- In a bench instrument with pumped liquids on the left and a mains supply on the right, this wall keeps a leak or a 40 ml spill off the electrics.
- Datum: x from the case's middle, y from its front, z from the base plate's top.
- On the base, x 27 to 45 is free; M3 threads at x 37, y 30, 145 and 290. On the wet side, 8 mm drain holes let a leak out, the nearest at x 10, y 90 and 262.
- Higher up, a display begins at x 31.
- Above: a heated plate's underside at z 170.5.
- Front: the case's sloping face, inside at y 23 where z is 77, leaning back 22.5° from upright. Down on the base, the case's front wall is inside at y 3. The case is lowered on after the wall, and lifts off for service.
- Rear: a panel with a foot 3 mm high from y 309; its upright is at y 324, leaning forward 2°.
- A cable loom crosses at y 181, z 19, in a rubber grommet for a 20 mm hole in 1.5 mm sheet. A thin sensor lead crosses at y 10, z 49.
- No load but its own weight. 1,000 a year.

The wall has to fill the case's section closely while standing in a narrow strip. One fold does it: 1.5 mm 5052-H32 aluminium, laser-cut and bent to an L. The grommet fits that thickness.

- **Upright at x 27.5:** it clears the display by 2 mm.
- **Foot, 14 mm, toward the dry side:** on the wet side only 0.5 mm is free. The foot is bedded in silicone, so liquid on the base can't creep under it.
- **Outline:** the top ends 1.5 mm below the heated plate. The front edge runs parallel to the sloping face, and the rear edge leans 2° with the panel, 1 mm from it. A notch steps over the panel's foot.
- **Low front corner:** ahead of y 30 the wall is only 35 mm high, so the sensor lead passes over it without a hole of its own.
- **Loom hole:** its lower edge is 9 mm above the base, out of a shallow puddle.

Gaps stay open above, behind and over the low front corner: it doesn't hold back vapour or a splash through that corner.

At floor level its ends are closed with silicone, to 5 mm above the base. The sheet alone leaves 3 mm open between its front end and the case, and 1 mm between its rear end and the panel's foot, and a spill would run round both to the electrics.

- **Rear, closed as the panel goes on:** a bead lies across the base in line with the wall, and the panel's foot is screwed down on it. The notch leaves the foot 1 mm of room, so the foot slides in just clear of the base and doesn't scrape the bead away. More silicone then fills the gap in front of the foot and the 1 mm over it. To take the panel off, the silicone is cut, and it is laid anew afterwards.
- **Front, closed as the case goes on:** a bead stands against the wall's end and reaches a little past y 3, so the case presses into it. The case's wall and lower edge are greased there, so that it still lifts off and the set bead stays on the base. A torn bead is laid anew before the case goes back.

CAD program (FreeCAD, mm):

```python
"""Bulkhead. Parts the liquids from the board and the mains; it is bedded in silicone on the base.

Silicone also closes its ends at the base, to the case in front and to the panel's foot behind.

Here z is measured from the bench, so the base plate's top is at z 15 (RIM).
"""

from math import radians, sin, tan

import FreeCAD as App
import Part
from FreeCAD import Vector

WIDTH = 400
DEPTH = 330
WALL = 3
FOOT_H = 12
BASE_T = 3
RIM = FOOT_H + BASE_T
DRAFT = 2
SLOPE_Z = 92
SLOPE = 22.5
PANEL_T = 3
PANEL_FOOT = 18
LINER_T = 1.5
LINER_FOOT = 14
BULKHEAD_X, BULKHEAD_TOP, GROMMET_AT, GROMMET_D = 27.5, 184, (181, 34), 20
BULKHEAD_FEET = [(BULKHEAD_X + 9.5, y) for y in (30, 145, 290)]


def rise(run, angle):
    return run * tan(radians(angle))


def outline(*corners):
    """A face through corners (x, y, z) or (x, y, z, radius)."""
    points = [Vector(*c[:3]) for c in corners]
    ends, arcs = [], []
    for i, corner in enumerate(corners):
        p = points[i]
        if len(corner) == 3:
            ends.append((p, p))
            arcs.append(None)
            continue
        radius = corner[3]
        back = (points[i - 1] - p).normalize()
        ahead = (points[(i + 1) % len(points)] - p).normalize()
        half = back.getAngle(ahead) / 2
        start = p + back * (radius / tan(half))
        end = p + ahead * (radius / tan(half))
        middle = p + (back + ahead).normalize() * (radius / sin(half) - radius)
        ends.append((start, end))
        arcs.append(Part.Arc(start, middle, end).toShape())

    edges = []
    for i, arc in enumerate(arcs):
        if arc:
            edges.append(arc)
        edges.append(Part.LineSegment(ends[i][1], ends[(i + 1) % len(ends)][0]).toShape())
    return Part.Face(Part.Wire(edges))


t, x, heel, rear = LINER_T, BULKHEAD_X, DEPTH - WALL - PANEL_FOOT - 1, DEPTH - WALL - PANEL_T - 1

section = outline(
    (x, 0, BULKHEAD_TOP),
    (x, 0, RIM, 2 * t),
    (x + LINER_FOOT, 0, RIM),
    (x + LINER_FOOT, 0, RIM + t),
    (x + t, 0, RIM + t, t),
    (x + t, 0, BULKHEAD_TOP),
)
side = outline(
    (0, 6, RIM),
    (0, heel, RIM),
    (0, heel, RIM + 4),
    (0, rear, RIM + 4, 3),
    (0, rear - rise(BULKHEAD_TOP - RIM, DRAFT), BULKHEAD_TOP, 3),
    (0, 30 + rise(BULKHEAD_TOP - SLOPE_Z, SLOPE), BULKHEAD_TOP, 3),
    (0, 30, SLOPE_Z, 3),
    (0, 30, 50, 3),
    (0, 6, 50, 3),
)
wall = section.extrude(Vector(0, DEPTH, 0)).common(side.extrude(Vector(WIDTH, 0, 0)))

holes = [Part.makeCylinder(GROMMET_D / 2, WIDTH, Vector(0, *GROMMET_AT), Vector(1, 0, 0))]
holes += [Part.makeCylinder(1.7, t, Vector(u, v, RIM)) for u, v in BULKHEAD_FEET]
wall = wall.cut(holes)

result = wall
Part.show(result)
```
